A drone motor's shaft carries the propeller above and runs in two small bearings below. Heights are from the motor's mounting face.

- Bearings: 4 mm bore, at 2.2 to 6.2 and 8.2 to 12.2 mm. The shaft rests on the upper inner ring, 5.6 mm outside with 0.15 mm bore chamfers. It must pull out by hand for service.
- Rotor top: 5 mm H7 bore from 14.3 to 17.5 mm, pressed on from above to a stop. It must hold while the propeller's nut is run on.
- Propeller: 5 mm bore, hub 6 to 7 mm thick from 17.5 mm up, with an M5 x 0.8 lock nut about 5 mm high.
- Lower end: an M2.5 screw clamps a washer to it. A rubber ring between that washer and a floor at 1.4 mm must be held to 1.2 mm.
- Thrust 13 N upward, to 38,850 rpm; knocks in crashes; damp grass.
- Low weight counts. 1,200 a year.

Bearing fits, knocks and damp point to a hardenable stainless steel. The shaft is 420, turned and threaded, tempered to about 30 HRC for toughness, then ground and passivated.

The journal is 3.992 mm, so it slides in the bearings by hand. It steps to 5 mm at 12.2 mm and stands there on the inner ring. The corner has a 0.15 mm radius that fits within the ring's chamfer. A 6.5 mm collar stops the rotor top, and the seat above it is 5.027 mm for the press fit. Beyond that the shaft drops to 4.96 mm, so bell and propeller pass freely.

The M5 thread runs from 22 to 30.5 mm, which suits the hub and nut. The lower end lies at 0.2 mm, giving the rubber ring its 1.2 mm.

A 2.8 mm bore, 14 mm deep, saves 0.7 g at the top. It and the blind screw hole leave the shaft solid from 7.6 to 15.7 mm, through the upper bearing and the shoulder.

The part in CadQuery (millimetres):

```python
"""Shaft."""

import math
import cadquery as cq

BEARING_BORE = 4
RING_EDGE = 0.15
JOURNAL_PLAY = 0.008
LOWER_BEARING_Z = 2.2
STATOR_H = 7
STATOR_Z = 5.2
STATOR_TOP = STATOR_Z + STATOR_H
SPOKE_Z = 14.3
HUB_TOP = 17.5
PRESS = 0.027  # top of s6, in the bell's H7: it holds the shaft while the propeller's lock nut is run on; the nut then clamps the hub on the collar, and the torque goes from hub to propeller
SHAFT_D = 5
SHAFT_TOP = 30.5
THREAD_L = 8.5
SHAFT_BORE = 2.8
SHAFT_BORE_L = 14
JOURNAL_D, SEAT_D = BEARING_BORE - JOURNAL_PLAY, SHAFT_D + PRESS
STUB_D = SHAFT_D - 0.04  # passes the bell's bore and a propeller's
O_RING_GAP = 1.2
CUP_HUB_H = 0.3
CUP_FLOOR_T = 0.5
CUP_FLOOR_Z = LOWER_BEARING_Z - CUP_HUB_H - CUP_FLOOR_T
SHAFT_END = CUP_FLOOR_Z - O_RING_GAP
COLLAR_D, COLLAR_H = 6.5, 0.8
SHAFT_SCREW_D = 2.5
SHAFT_TAP_L = 5.5
SHAFT_DRILL_D = 2.05
SHAFT_DRILL_L = 6.8  # blind: the shaft is solid in the upper bearing and at its shoulder
LEAD_IN = 0.3


def section(points):
    """Half the section of a turned piece, from (diameter, z) points."""
    return cq.Workplane("XZ").polyline([(d / 2, z) for d, z in points]).close()


def shaft_profile():
    """The outside of the shaft from its lower end up, as (diameter, z)."""
    collar_z, thread_z = SPOKE_Z - COLLAR_H, SHAFT_TOP - THREAD_L
    return [(JOURNAL_D - LEAD_IN, SHAFT_END), (JOURNAL_D, SHAFT_END + LEAD_IN), (JOURNAL_D, STATOR_TOP), (SHAFT_D, STATOR_TOP), (SHAFT_D, collar_z), (COLLAR_D, collar_z), (COLLAR_D, SPOKE_Z),
            (SEAT_D, SPOKE_Z), (SEAT_D, HUB_TOP), (STUB_D, HUB_TOP + LEAD_IN), (STUB_D, thread_z - LEAD_IN), (SHAFT_D, thread_z), (SHAFT_D, SHAFT_TOP - 0.5), (SHAFT_D - 1, SHAFT_TOP)]


bore_end, tap_end, drill_end = SHAFT_TOP - SHAFT_BORE_L, SHAFT_END + SHAFT_TAP_L, SHAFT_END + SHAFT_DRILL_L
point = lambda d: d / 2 / math.tan(math.radians(59))
hollow = [(SHAFT_BORE, SHAFT_TOP), (SHAFT_BORE, bore_end), (0, bore_end - point(SHAFT_BORE))]
screw_hole = [(0, drill_end + point(SHAFT_DRILL_D)), (SHAFT_DRILL_D, drill_end), (SHAFT_DRILL_D, tap_end), (SHAFT_SCREW_D, tap_end), (SHAFT_SCREW_D, SHAFT_END)]
shaft = (
    section([*shaft_profile(), *hollow, *screw_hole])
    .revolve(360, (0, 0, 0), (0, 1, 0))
    .edges("%CIRCLE")
    .filter(lambda e: abs(e.Center().z - STATOR_TOP) < 0.01 and e.radius() < SHAFT_D / 2 - 0.1)
    .fillet(RING_EDGE)
)

result = shaft
```
